- Closes the underside of a desk paper punch, collects the paper chips and is what the punch stands on.
- Fits a painted steel pan, open downwards. Its rim measures 121.7 × 184.7 mm outside, with plan corners of about 11 mm radius. The walls are 2 mm thick and lean in by 5° going up.
- Slots in the pan's walls start 14 mm above the rim and must stay free.
- Carries the 1.1 kg punch and a hand push of up to 250 N, spread along the rim.
- Must not slide on a desk or mark it.
- Comes off and goes back by hand, without tools, and keeps the chips in meanwhile.
- Room: 160 × 210 mm in plan, 3 mm below the rim.
- 50,000 a year.

A pliable moulding can be seal, catch and foot at once, so the tray is a single piece of injection-moulded TPE with no clips or separate feet.

The sole is 1.5 mm thick, and the pan's rim stands on it. Round it runs a lip that rises 4.5 mm above the rim, well below the slots. The lip is moulded 0.4 mm too tight on each side, so once fitted it stays stretched by 0.8 mm in 121 mm, or 0.7 %. Its inside leans in with the wall's 5°, so it hooks on and doesn't slip off. The lean also narrows its mouth to 120.3 mm, which has to stretch by 1.5 mm, or 1.2 %, on its way over the rim; TPE takes that easily. That lean is an undercut in the mould, but the soft lip strips off the core.

A 0.6 mm chamfer inside the lip's top edge helps it over the rim. The lip is 2.1 to 2.5 mm thick below the chamfer, and the sole's outer edge is rounded by 1 mm. How well it grips desk and pan is to be tested.

The part in FreeCAD (millimetres):

```python
"""Chip tray. A pliable sole. Its lip is stretched over the rim, and leans in with the base's wall.

The base is the steel pan. z = 0 is the tray's underside, and the pan's rim stands at z = 1.5.
BASE_W and BASE_L are the pan's size with its walls carried on down to z = 0.
"""

import math

import FreeCAD as App
import Part
from FreeCAD import Vector

BASE_W = 122
BASE_L = 185
BASE_R = 11
BASE_DRAFT = 5
DECK_Z = 20
TRAY_WALL, TRAY_H, TRAY_DRAFT = 1.5, 6, 1
TRAY_GRIP = 0.4  # the lip is moulded this much too tight


def outline(radius, z):
    """Rounded rectangle; its corner centres are the base's, whatever the radius."""
    x = BASE_W / 2 - BASE_R
    corners = [
        (x, BASE_L - BASE_R, 0),
        (-x, BASE_L - BASE_R, 90),
        (-x, BASE_R, 180),
        (x, BASE_R, 270),
    ]
    arcs = [
        Part.makeCircle(radius, Vector(cx, cy, z), Vector(0, 0, 1), start, start + 90)
        for cx, cy, start in corners
    ]
    edges = []
    for arc, following in zip(arcs, arcs[1:] + arcs[:1]):
        side = Part.makeLine(arc.Vertexes[-1].Point, following.Vertexes[0].Point)
        edges += [arc, side]
    return Part.Wire(edges)


def drafted_block(radius, height, draft, z=0):
    """Block on the outline, narrowing upwards where draft > 0."""
    top_radius = radius - height * math.tan(math.radians(draft))
    return Part.makeLoft([outline(radius, z), outline(top_radius, z + height)], True, True)


def base_block(height, inset=0, z=0):
    return drafted_block(BASE_R - inset, height, BASE_DRAFT, z)


def tray_form():
    form = drafted_block(BASE_R + TRAY_WALL, TRAY_H, -TRAY_DRAFT)
    bottom_edges = [e for e in form.Edges if e.BoundBox.ZMax < 0.01]
    return form.makeFillet(1, bottom_edges)


# the base's drafted wall has already leant in a little at the tray's floor
floor_inset = TRAY_GRIP + TRAY_WALL * math.tan(math.radians(BASE_DRAFT))

tray = tray_form().cut(base_block(DECK_Z - TRAY_WALL, floor_inset, TRAY_WALL))
top = max(tray.Faces, key=lambda f: f.CenterOfMass.z)
rim = min(top.Wires, key=lambda w: w.Length)
tray = tray.makeChamfer(0.6, rim.Edges)

result = tray
Part.show(result)
```
